Behind the base of a small robot arm a circuit board stands upright. The plate that carries it has these neighbours, measured from the board's centre:

- Board: 42 × 33 × 1.6, with four holes at 37 × 28 for M2.5 × 6 screws. Solder pins stand out up to 1.6 behind it.
- Holder on the base: a dovetail groove level with the centre and running sideways, 14.6 wide at the mouth, 18.2 at the root, 2.7 deep, closed 9.5 past the centre. A pilot hole for an M2 tapping screw lies 13.5 above the centre.

Technicians change boards, so the threads must bear repeated use. Plugs are pushed in by hand towards the plate, and things on the desk knock against it from the side. It lives in dry rooms, and 100 are needed each year.

Threads cut in plastic would wear out with repeated board changes, so the screws go into brass hex spacers. These sit in pockets let in from behind, under a 1 mm floor. Each screw clamps that floor between board and spacer, so the spacer can neither turn nor pull through. It has 6 − 1.6 − 1 = 3.4 mm of thread.

Four bosses hold the board 2 mm off the plate and leave 0.4 mm behind the longest pins. The plate is 51 × 41 × 4.4 mm and stands at least 4 mm beyond the board all round, so a knock from the side meets plastic first.

A 2.4 mm deep tongue slides into the groove, and one M2 screw above it locks the plate.

I print it in PLA, standing on a short edge. Ramps of 45 degrees under the bosses and at the tongue's end let them grow without support.

CAD program (FreeCAD, mm):

```python
"""Board plate, drawn lying on its back: y is up on the arm, and z runs from the holder to the board.

The origin is on the plate's back, in line with the board's centre and 6.4 behind the board's rear face.
"""

import math

import FreeCAD as App
import Part
from FreeCAD import Vector

M3 = 3
M2_CLEAR = 2.2
M2_RECESS = 4.2
M2_FLOOR = 2
NUT_PLAY = 0.15
LEAD_IN = 0.5
FAR = 70                              # reach of a cut that runs out of its piece
DOVETAIL = (2.4, 7, 8.8, 9)            # depth, half neck, half root, half length
PLATE_SCREW_Y = 13.5                  # the screw that locks the dovetail
PLATE, PLATE_CORNER, PLATE_ROUND = (51, 41, 4.4), 5, 1
SPACER_AF = 5
BOSS_D, BOSS_HEIGHT, BOSS_FLOOR = 7.5, 2, 1      # the board's screws clamp this floor between board and spacer
BOARD_HOLES = (37, 28)


def prism(corners, direction):
    """Extrudes a closed outline."""
    points = [Vector(*c) for c in corners]
    return Part.Face(Part.makePolygon(points + points[:1])).extrude(direction)


def rims(part, level):
    """The edges that lie in the plane across z at this level."""
    return [e for e in part.Edges if all(abs(v.Z - level) < 1e-4 for v in e.Vertexes)]


SPACERS = [(i * BOARD_HOLES[0] / 2, j * BOARD_HOLES[1] / 2) for i in (1, -1) for j in (1, -1)]

length, height, thick = PLATE

depth, neck, root, half_length = DOVETAIL
section = [(-neck, 0), (-root, neck - root), (-root, -depth), (root, -depth), (root, neck - root), (neck, 0)]
tongue = prism([(-half_length, y, z) for y, z in section], Vector(2 * half_length, 0, 0))
nose = [(half_length + FAR, -FAR, FAR), (half_length + FAR, -FAR, -FAR), (half_length - FAR, -FAR, -FAR)]
tongue = tongue.cut(prism(nose, Vector(0, 2 * FAR, 0)))

plate = Part.makeBox(length, height, thick, Vector(-length / 2, -height / 2, 0))
uprights = [e for e in plate.Edges if abs(e.Vertexes[0].Z - e.Vertexes[-1].Z) > thick / 2]
plate = plate.makeFillet(PLATE_CORNER, uprights)
plate = plate.makeFillet(PLATE_ROUND, rims(plate, 0))
plate = plate.makeChamfer(LEAD_IN, rims(plate, thick))

# four bosses under the board, with the spacers let in from behind
for x, y in SPACERS:
    plate = plate.fuse(Part.makeCylinder(BOSS_D / 2, BOSS_HEIGHT, Vector(x, y, thick))).removeSplitter()
ramp = [(0, thick), (0, thick + BOSS_HEIGHT), (BOSS_D / 2, thick + BOSS_HEIGHT), (BOSS_D / 2 + BOSS_HEIGHT, thick)]
for x, y in SPACERS:
    rib = prism([(x + u, y - BOSS_D / 3, z) for u, z in ramp], Vector(0, 2 * BOSS_D / 3, 0))
    plate = plate.fuse(rib).removeSplitter()
spacer_r = (SPACER_AF / 2 + NUT_PLAY) / math.cos(math.pi / 6)
for x, y in SPACERS:
    hexagon = [(x + spacer_r * math.cos(i * math.pi / 3), y + spacer_r * math.sin(i * math.pi / 3), 0) for i in range(6)]
    plate = plate.cut(prism(hexagon, Vector(0, 0, thick + BOSS_HEIGHT - BOSS_FLOOR)))
    plate = plate.cut(Part.makeCylinder(M3 / 2, thick + BOSS_HEIGHT, Vector(x, y, 0)))
plate = plate.cut(Part.makeCylinder(M2_CLEAR / 2, thick, Vector(0, PLATE_SCREW_Y, 0)))
plate = plate.cut(Part.makeCylinder(M2_RECESS / 2, thick - M2_FLOOR, Vector(0, PLATE_SCREW_Y, M2_FLOOR)))

result = plate.fuse(tongue).removeSplitter()
Part.show(result)
```
